- Closes the right side of a benchtop cooling unit's base and gives the deck and hood a seat.
- x is measured from the unit's centre, y from its front, z from the bench, in mm.
- Floor pan round it: inner faces at y 1.5, z 21.5 and y 578.5, inner corner radius 28.5.
- Another appliance touches the outside at x 240.
- Deck side above, in the same plane: the seam runs at z 51, then curves up at radius 68 to y 355.5, z 116. M4 screws from below at x 228, y 85 and 250. They also earth the deck, through toothed washers under their heads, 8 mm across, which need bare metal.
- Hood side rests at z 116 and slides 15 mm under an M4 shoulder screw at x 228, y 376.
- Insulation inside reaches x 215.
- Load: half of the unit's 245 N weight, spread between feet at y 60 and 535, and a 100 N hand right above this side, up to y 286.
- 300 a year, in a room with wax and meltwater.

The side has to be flat outside, because the next appliance touches it. So everything that holds the deck and hood turns inward. I laser cut it from 1.5 mm DC01, bend two ledges, weld it into the floor pan and powder coat it. Before coating I mask a land 10 mm across under the front ledge, round each deck screw's hole, because the deck's earth runs through the toothed washer there. I also plug the rear ledge's 4.1 mm hole: 0.06 mm of powder on its wall would leave 3.98 mm, and no play for an M4 thread.

The ledges are 22 mm wide and end at x 218, 3 mm clear of the insulation. The front one, 240 mm long at z 51, has two 4.5 mm holes for the deck screws. The rear one, 204 mm long at z 116, has a 4.1 mm hole that locates the shoulder screw closely.

Relief cuts at the ledges' ends let them bend without tearing. The cut at y 281 leaves the lowest web, 25 mm. With the hand right above it, it sees (123 × 475 / 8 + 100 × 221 × 254 / 475) / (1.5 × 25² / 6) = 122 MPa. That is below the 140 MPa at which DC01 may start to yield, and it leaves out the help of the floor.

CAD program (CadQuery, mm):

```python
"""Base side right."""

from math import cos, radians, tan
import cadquery as cq

W = 480
D = 580
T, CORNER_R = 1.5, 30
FLOOR_Z = 20  # fingers reach under the floor to carry it
DECK_Z = 51
SEAM_Z = 116
FACE_Y, LEAN = 323, 10  # the tower's face at the seam, and how far it leans back
BAND = 32
BAND_R = 68
LEDGE = 22
LEDGE_X = 228
FRONT_LEDGE = (40, 280)
REAR_LEDGE = (366, 570)
KEYHOLE_Y = 376
CLEAR = {3: 3.4, 4: 4.5, 5: 5.5, 6: 6.6}


def face_y(z, behind=0):
    return FACE_Y + (z - SEAM_Z) * tan(radians(LEAN)) + behind / cos(radians(LEAN))


DECK_SCREWS = [(LEDGE_X, y) for y in (85, 250)]
HOOD_PIN = (LEDGE_X, KEYHOLE_Y)
BAND_CORNER = (face_y(DECK_Z, BAND), DECK_Z)


def ledge(body, span, z):
    """Bends a ledge inward from the top of the sheet, with a relief at each end."""
    length = span[1] - span[0]
    root = 3 * T
    relief = cq.Workplane(origin=(W / 2 - T, span[0] - T, z - root)).box(
        T, length + 2 * T, root, centered=False
    )
    flange = (
        cq.Workplane("XZ", origin=(W / 2, span[1], z))
        .moveTo(0, -root)
        .lineTo(0, -2 * T)
        .tangentArcPoint((-2 * T, 0), relative=False)
        .lineTo(-LEDGE, 0)
        .lineTo(-LEDGE, -T)
        .lineTo(-2 * T, -T)
        .tangentArcPoint((-T, -2 * T), relative=False)
        .lineTo(-T, -root)
        .close()
        .extrude(length)
    )
    return body.cut(relief).union(flange)


side = (
    cq.Workplane("YZ", origin=(W / 2 - T, 0, 0))
    .polyline([
        (T, DECK_Z),
        (T, FLOOR_Z + T),
        (D - T, FLOOR_Z + T),
        (D - T, SEAM_Z),
        (face_y(SEAM_Z, BAND), SEAM_Z),
        BAND_CORNER,
    ])
    .close()
    .extrude(T)
)
side = side.edges("|X").edges("<Z").fillet(CORNER_R - T)
side = (
    side.edges("|X")
    .edges(cq.selectors.NearestToPointSelector((W / 2 - T / 2, *BAND_CORNER)))
    .fillet(BAND_R)
)
side = ledge(side, FRONT_LEDGE, DECK_Z)
side = ledge(side, REAR_LEDGE, SEAM_Z)
side = (
    side.copyWorkplane(cq.Workplane(origin=(0, 0, DECK_Z)))
    .pushPoints(DECK_SCREWS)
    .hole(CLEAR[4], 2 * T)
)
side = (
    side.copyWorkplane(cq.Workplane(origin=(0, 0, SEAM_Z)))
    .pushPoints([HOOD_PIN])
    .hole(4.1, 2 * T)
)

result = side
```
